This wall closes the operator's end of a field rover's equipment box and carries the controls. Sizes run from the middle of its lower edge, on the outer face.

- Box: 415 wide outside, corners rounded to 4. The wall is 142.8 high and joined to the flat floor, which has two 4 mm pin holes for it, 155 either side and 12 in from the outer face.
- Each side wall has a 16 mm lap behind this wall's inner face, and 20 mm flanges along top and bottom, their ends mitred at 45 degrees.
- Lid: a 5 mm sponge seal lies on the wall's top, 4.5 to 9.5 in from the outer face, and presses 0.1 N per mm.
- Two lid catches, 10 wide, at 150 either side. Their 18 mm toes hook under the wall's top from inside, tips against the inner face. An M4 screw enters each, 131.8 up once tight, 1 higher before.
- The joined box may be 2 mm out.
- Controls, 85 up, seen from inside: switch for a 23 hole at 70 left, stop button for 22.3 in the middle, start button for 16.2 at 70 right.
- Rain; 60 a year.

The wall has to be a panel, a seal land and a hook for the lid at once, so I bend it from one 1.2 mm sheet of 5052-H32, cut by laser and later powder coated. Flanges of 20 mm along top and bottom do the work: the lower one is welded to the floor, the upper one carries the seal and holds the catches. Their ends are mitred to meet the side walls' flanges.

The catch bodies start 19.2 mm in from the outer face and would touch a 20 mm flange. Notches 14 wide and 6 deep clear them, with 2 mm each side for weld distortion, and still leave 14 mm of flange for seal and toe.

One lid screw has a round 5.2 hole that places the lid; the other has a slot 9.2 long. Both sit 0.45 above the final screw height, so the screws enter while the lid still rides high. Two 4 mm holes in the lower flange take pins that hold the wall for welding.

The model, in CadQuery:

```python
"""Rear wall. Its outer face lies on z = 0, with x to the right as seen from inside, y up from the wall's mid-height and the flanges toward +z. RAIL_Z, BOX_TOP and the like are heights above the ground."""

import cadquery as cq

PROFILE = 25
RAIL_Z = 397.5
BOX_W, BOX_TOP = 415, 531
SHEET, BEND = 1.2, 2.8
ROUND = SHEET + BEND
FLOOR_Z = RAIL_Z - PROFILE / 2  # its upper face
GASKET_GAP = 2
WALL_TOP = BOX_TOP - SHEET - GASKET_GAP
WALL_H, WALL_MID = WALL_TOP - FLOOR_Z, (WALL_TOP + FLOOR_Z) / 2
FLANGE = 20
PANEL_W = BOX_W - 2 * ROUND
JIG_PIN, JIG_PINS_X, JIG_PIN_IN = 4, (-155, 155), 12  # pins through the floor and its lower flange place each wall for welding
WELD_PLAY = 2  # left beside all that must fit the welded and coated box
CATCH_W = 10
CATCH_SCREW = 13
CATCH_X = 150
REAR_NOTCH = 6
CONTROLS_Z, SWITCH_X, STOP_X, START_X = 470, -70, 0, 70  # on the rear wall, facing the operator
SWITCH_HOLE, STOP_HOLE, START_HOLE = 23, 22.3, 16.2


def channel(length, width, leg):
    outer = (
        cq.Workplane("XY")
        .box(length, width, leg, centered=(True, True, False))
        .edges("|X and <Z")
        .fillet(ROUND)
    )
    inner = (
        cq.Workplane("XY", origin=(0, 0, SHEET))
        .box(length, width - 2 * SHEET, leg - SHEET, centered=(True, True, False))
        .edges("|X and <Z")
        .fillet(BEND)
    )
    return outer.cut(inner)


def flanged_wall(length):
    half, mitre = length / 2, FLANGE - ROUND
    outline = (
        cq.Workplane("XZ")
        .polyline([(-half, 0), (half, 0), (half, ROUND), (half - mitre, FLANGE), (mitre - half, FLANGE), (-half, ROUND)])
        .close()
        .extrude(WALL_H, both=True)
    )
    jig_holes = (
        cq.Workplane("XZ", origin=(0, -WALL_H / 2, 0))
        .pushPoints([(x, JIG_PIN_IN) for x in JIG_PINS_X])
        .circle(JIG_PIN / 2)
        .extrude(-SHEET)
    )
    return channel(length, WALL_H, FLANGE).intersect(outline).cut(jig_holes)


def cut_outs(wall, holes):
    """Each as (x, y, diameter), or as (x, y, width, length) for a slot along x."""
    for x, y, d, *length in holes:
        opening = cq.Workplane("XY", origin=(x, y, 0))
        opening = opening.slot2D(*length, d) if length else opening.circle(d / 2)
        wall = wall.cut(opening.extrude(SHEET))
    return wall


LID_SCREW_Y, LID_HOLE = BOX_TOP - SHEET - CATCH_SCREW + 0.45 - WALL_MID, 5.2  # they take the screws while the lid still rides high
REAR_WALL_HOLES = [(-CATCH_X, LID_SCREW_Y, LID_HOLE), (CATCH_X, LID_SCREW_Y, LID_HOLE, LID_HOLE + 2 * WELD_PLAY)]
REAR_WALL_HOLES += [(x, CONTROLS_Z - WALL_MID, d) for x, d in ((SWITCH_X, SWITCH_HOLE), (STOP_X, STOP_HOLE), (START_X, START_HOLE))]

notches = (
    cq.Workplane("XZ", origin=(0, WALL_H / 2, 0))
    .pushPoints([(x, FLANGE - REAR_NOTCH / 2) for x in (-CATCH_X, CATCH_X)])
    .rect(CATCH_W + 2 * WELD_PLAY, REAR_NOTCH)
    .extrude(ROUND, both=True)
)

result = cut_outs(flanged_wall(PANEL_W).cut(notches), REAR_WALL_HOLES)
```
